This part carries both rear castors of an indoor delivery robot. Datum: the floor under the drive axle; x runs rearward, y sideways, z up.

- Castors: swivel axes at x 367, y ±140; mounting faces at z 100. Each has four M6 screw holes, 50 mm apart in x and 72 in y. The wheel trails 20 mm and swings all round.
- Chassis: the rear bulkhead's outer face is at x 299. Two webs fill y 188 to 192 on each side. Above z 100 they end at x 303; below it they run on to x 395, with their top edges at z 100.
- A charging block stands on top, held by two M4 screws at x 390, y ±25.
- The body leaves room to x 440.

Each castor pushes up with 600 N, and 1.2 kN over a sill. Floors are mopped. We need 1,000 a year.

Both castors hang at one height, so one flat plate across the chassis does the job. It is laser cut from 6 mm S235 without its screw holes, welded to bulkhead and webs, then drilled and tapped in a jig and powder coated. Drilling waits until after the welding, which could shift the castors' holes; a tap alone would only follow them.

I take it as a beam between the webs and ignore the bulkhead's help. With a wheel swung inward, 1.2 kN acts 68 mm from the web: 82 N m. Between the M6 holes 101 mm of width is left, which gives 135 MPa. A 4 mm plate would see 303 MPa and yield. Six millimetres also give the M6 screws a full diameter of thread.

The front edge fits between the webs with 0.2 mm a side. Behind their ends the plate widens to 6 mm past them, which leaves a ledge for the weld. The two rear corners are cut off.

CAD program (build123d, mm):

```python
"""Castor shelf. x and y are the brief's; z = 0 is the underside, 100 mm above the floor."""

from build123d import *

SIDES = (-1, 1)  # left, right
PLATE = 4
WEB_Y, WEB_X, BULKHEAD_X = 188, 303, 295
SHELF_T = 6
SHELF_X = 412
SHELF_SCREWS = [(390, -25), (390, 25)]
CASTOR_AT = (367, 140)
CASTOR_HOLES = (50, 72)


def grid(spacing, at=(0, 0)):
    return [(at[0] + a * spacing[0] / 2, at[1] + b * spacing[1] / 2) for a in SIDES for b in SIDES]


def polygon(points, radius=0, grow=0):
    clockwise = sum(a[0] * b[1] - a[1] * b[0] for a, b in zip(points, [*points[1:], points[0]])) < 0
    with BuildSketch(mode=Mode.PRIVATE) as sketch:
        Polygon(*(points[::-1] if clockwise else points), align=None)
        if grow:
            offset(amount=grow, kind=Kind.INTERSECTION)
        if radius:
            fillet(sketch.vertices(), radius)
    return sketch.face()


def holes(points, d):
    with Locations(*points):
        Circle(d / 2, mode=Mode.SUBTRACT)


CASTOR_SCREWS = [point for side in SIDES for point in grid(CASTOR_HOLES, (CASTOR_AT[0], side * CASTOR_AT[1]))]
SHELF_THREADS = {4: SHELF_SCREWS, 6: CASTOR_SCREWS}


def threads(sizes):
    for size, points in sizes.items():
        holes(points, size)


root, wide = BULKHEAD_X + PLATE, WEB_Y + PLATE + 6
half = [(root, WEB_Y - 0.2), (WEB_X + 0.2, WEB_Y - 0.2), (WEB_X + 0.2, wide), (SHELF_X - 14, wide), (SHELF_X, wide - 24)]
with BuildPart() as part:
    with BuildSketch():
        add(polygon([*half, *[(x, -y) for x, y in reversed(half)]]))
        threads(SHELF_THREADS)
    extrude(amount=SHELF_T)

result = part.part
```
